Through this part the height knob of a robotic mower turns a cam inside the sealed housing. Heights count from the lid's bearing face. The lid has a 14.4 mm bore, with a seat of 16.5 mm for an O-ring of 1.5 mm cord, and its collar ends at 6.5 mm. The knob has a 12.25 mm hexagon socket with one corner cut, bears at 13 mm and takes a 3.5 mm screw from below; an O-ring of 3.5 mm bore and 1.5 mm cord under the knob must seal round this screw. Two opposite cam fingers, 11.7 mm wide at 41.2 to 43.6 mm radius, come up from below to 1.5 mm. A spring of 25.4 mm bore pushes up at -4 mm with up to 20 N. A 7 mm peg on the lid, at 30 mm radius, must end the travel of 144 degrees. A sprung nose at 46.5 mm radius, on a leaf at 48.9 mm, holds nine settings. At the middle setting, counted anticlockwise from the cut corner as seen from above, the fingers stand at 90 and 270 degrees, the nose at 90 and the peg at 180. Yearly need: 20,000.

One moulding does all these jobs, so no joint between shaft and disc can work loose. The disc has a radius of 48 mm and is 3 mm thick, with a rim 4 mm high.

At the rim nine notches, 18 degrees apart, take the sprung nose. A curved slot lets the peg travel 144 degrees and stops it at both ends. Two slots 12.1 mm wide take the fingers; they flare below, because the fingers enter unseen.

The shaft is about 14.2 mm thick at the O-ring, which squeezes the cord by a fifth, and a cone leads it in. But the hexagon goes through the ring first, and sharp corners, 13.7 to 13.8 mm across, would be wider than the ring's bore of 13.6 mm and could nick it. So these corners are rounded off to 13.0 to 13.1 mm, about the small end of the cone. This gives the knob 3 degrees of play either way instead of about 2, which is little beside steps of 18. A shoulder of 11 mm radius bears on the lid and takes the spring's push. Above the lid, a 12 mm hexagon with one corner cut lets the knob go on one way only: the rounded corners still stand 0.4 mm too far out for the cut corner of its socket. A recess in its end, 1.1 mm deep, takes the screw's O-ring. Six tapered fins below find the spring's bore.

PA6 with 30 % glass is tough enough for a hand that turns hard against the stop. The shaft is cored from below, which keeps its walls even.

The part in CadQuery (millimetres):

```python
"""Height spindle. The disc that turns the cam, notched for the detent, with the shaft for the knob. The lid's bearing face is at z = 190."""

import math
import cadquery as cq

WALL = 3
SIDES = (-1, 1)
CONSOLE_Z = 195
KNOB_TURN = 144
CLICKS = 9
CAM_R = (40.5, 44.3)
FINGER_ANGLE = 16
SPINDLE_Z, SPINDLE_R, SPINDLE_HEX, STOP_PEG_R, STOP_PEG_D = 186, 48, 12, 30, 7
KNOB_SEAT = CONSOLE_Z + 8
KNOB_GRIP = 4
KNOB_SEAL = 1.1


def polar(r, angle):
    return r * math.cos(math.radians(angle)), r * math.sin(math.radians(angle))


def lean(height, draft):
    return abs(height) * math.tan(math.radians(draft))


def spun(profile):
    """A profile (r, z), turned about z."""
    return cq.Workplane("XZ").polyline(profile).close().revolve(360, (0, 0, 0), (0, 1, 0))


def peg(d, z0, z1, draft=1):
    """A round of diameter d at z0, narrowing toward z1 by the draft."""
    return spun([(0, z0), (d / 2, z0), (d / 2 - lean(z1 - z0, draft), z1), (0, z1)])


def turned(shape, angle):
    return shape.rotate((0, 0, 0), (0, 0, 1), angle)


def click_angle(k):
    return KNOB_TURN * (k / (CLICKS - 1) - 0.5)


def drive_hex(flats, z0, z1):
    """The spindle's end: a hexagon with one corner cut off, so that the knob goes on one way."""
    r = flats / math.sqrt(3)
    corners = [(r - 1, -1.73), (r - 1, 1.73), *(polar(r, a) for a in range(60, 360, 60))]
    return cq.Workplane("XY", origin=(0, 0, z0)).polyline(corners).close().extrude(z1 - z0, taper=0.6)


low, top, seat = SPINDLE_Z, CONSOLE_Z - WALL - 2, KNOB_SEAT
stop, slot, (inner, outer) = KNOB_TURN / 2, STOP_PEG_D + 0.5, CAM_R

# the mouths for the cam's fingers, on +y and -y
half = lean(outer + 2, FINGER_ANGLE / 2)
mouths = (
    cq.Workplane("XZ")
    .polyline([
        (-half - 1.55, low - 1), (half + 1.55, low - 1), (half - 0.45, low + 1),
        (half - 0.45, top + 1), (-half + 0.45, top + 1), (-half + 0.45, low + 1),
    ])
    .close()
    .extrude(SPINDLE_R + 2, both=True)
    .intersect(spun([
        (inner - 2, low - 1), (outer + 2, low - 1), (outer, low + 1),
        (outer, top + 1), (inner, top + 1), (inner, low + 1),
    ]))
)

# a fin, thinner toward its tip
root, tip = 1.1, 1.1 - lean(10, 0.6)
fin = (
    cq.Workplane("XZ")
    .polyline([(8.8, low + 1), (12.6, low + 1), (12.5, low - 3), (10.2, low - 8), (8.9, low - 8)])
    .close()
    .extrude(2, both=True)
    .intersect(
        cq.Workplane("YZ", origin=(7, 0, 0))
        .polyline([(-root, low + 1), (root, low + 1), (tip, low - 9), (-tip, low - 9)])
        .close()
        .extrude(7)
    )
)

# the track of the stop peg
r0, r1 = STOP_PEG_R - slot / 2, STOP_PEG_R + slot / 2
track = (
    cq.Workplane("XY", origin=(0, 0, low - 1))
    .moveTo(*polar(r0, 180 - stop))
    .threePointArc(polar(r0, 180), polar(r0, 180 + stop))
    .lineTo(*polar(r1, 180 + stop))
    .threePointArc(polar(r1, 180), polar(r1, 180 - stop))
    .close()
    .extrude(top - low + 1)
)
track_ends = (
    cq.Workplane("XY", origin=(0, 0, low - 1))
    .pushPoints([polar(STOP_PEG_R, 180 + side * (stop - 0.57)) for side in SIDES])
    .circle(slot / 2)
    .extrude(top - low + 1)
)

notch = (
    cq.Workplane("XY", origin=(0, 0, low - 1))
    .polyline([(SPINDLE_R - 1.1, 0), (SPINDLE_R + 1, -2.5), (SPINDLE_R + 1, 2.5)])
    .close()
    .extrude(top - low + 2)
)

spindle = spun([
    (0, low), (SPINDLE_R, low), (SPINDLE_R - 0.1, top), (SPINDLE_R - 2.2, top),
    (SPINDLE_R - 2.3, low + WALL), (11.1, low + WALL), (11, top - 0.1), (7.1, top - 0.1),
    (7, CONSOLE_Z + 0.4), (6.5, CONSOLE_Z + 1.8), (0, CONSOLE_Z + 1.8),
])  # its cone leads it into the O-ring
spindle = spindle.union(
    drive_hex(SPINDLE_HEX, CONSOLE_Z, seat).intersect(peg(13.2, CONSOLE_Z - 1, seat + 1, 0.6))
)  # its corners are rounded off, to pass the O-ring without a nick
for a in range(0, 360, 60):
    spindle = spindle.union(turned(fin, a))  # they find the float spring
spindle = spindle.cut(spun([
    (0, low - 1), (8.6, low - 1), (8.5, low + 2), (4.3, low + 2),
    (4, seat - KNOB_GRIP), (2, seat - KNOB_GRIP), (2, seat - KNOB_SEAL),
    (3.7, seat - KNOB_SEAL), (3.7, seat + 1), (0, seat + 1),
]))
spindle = spindle.cut(mouths).cut(track).cut(track_ends)
for k in range(CLICKS):
    spindle = spindle.cut(turned(notch, 90 + click_angle(k)))

result = spindle
```
